Motor leads on a drone pass up through a slot in an 8 mm aluminium deck with a 1 mm laminate sheet on top, and this piece keeps them from chafing. The slot is 32 x 12 mm with round ends, through both layers. From its centre, three leads of 6.5 mm lie at -7, 0 and 7 mm along its length, and one of 2 mm at 12.5 mm. They come from a controller below and bend upward into the slot. The deck ends 10 mm from the slot's centre line, and the motor's windings begin 5.5 mm above the laminate. The rotor shakes everything at up to 34 Hz. Six go into each drone, 300 a year.

Leads that bend into a milled slot and shake there will wear through on its lower edge, so that edge is what I cover first. The sleeve has a flange below, 36 x 16 mm and 1.5 mm thick, which hides the slot's rim and stops the sleeve at the right depth. It stays 2 mm inside the deck's end. The inner edge of this mouth is rounded by 1.2 mm where the leads turn.

The body is 31.7 x 11.7 mm, for a glued fit in the slot, and 9 mm long, so it lines deck and laminate and ends flush, clear of the windings. With a 1.2 mm wall the opening is 29.3 x 9.3 mm, enough for the three leads and the thin one in a row.

PA12 insulates and doesn't cut into the leads. Powder printing makes the thin wall and flange in one piece, without a tool.

The model, in OpenSCAD:

```openscad
// Lead sleeve.

$fn = 96;

GLUE = 0.3;  // bond line between sleeve and slot, both sides together
DECK_T = 8;
PHASE_SLOT = [32, 12];
LEADS_WALL = 1.2;
LEADS_FLANGE = [2, 1.5];
BAFFLE_T = 1;

CHAMFER = 0.3;
eps = 0.01;

outside = PHASE_SLOT[1] - GLUE;
rim = LEADS_FLANGE[0];
thick = LEADS_FLANGE[1];
top = DECK_T + BAFFLE_T;
centres = PHASE_SLOT[0] - PHASE_SLOT[1];  // between the slot's end arcs

module slot(width) {
    hull()
        for (y = [-1, 1] * centres / 2)
            translate([0, y]) circle(d = width);
}

// Half section of the bore, flared at the flange by a rounded edge
module bore_profile() {
    r = outside / 2 - LEADS_WALL;
    polygon(concat(
        [[0, top + eps], [0, -thick - eps], [r + LEADS_WALL, -thick - eps]],
        [for (i = [0 : 24])
            let (a = 270 - i * 90 / 24)
            [r + LEADS_WALL * (1 + cos(a)), -thick + LEADS_WALL * (1 + sin(a))]],
        [[r, top + eps]]
    ));
}

module bore() {
    for (y = [-1, 1] * centres / 2)
        translate([0, y, 0]) rotate_extrude() bore_profile();
    rotate([90, 0, 0])
        linear_extrude(height = centres, center = true) {
            bore_profile();
            mirror([1, 0]) bore_profile();
        }
}

module sleeve() {
    difference() {
        union() {
            translate([0, 0, -thick]) {
                hull() {
                    linear_extrude(height = thick + top - CHAMFER) slot(outside);
                    linear_extrude(height = thick + top) slot(outside - 2 * CHAMFER);
                }
                linear_extrude(height = thick) slot(PHASE_SLOT[1] + 2 * rim);
            }
        }
        bore();
    }
}

sleeve();
```
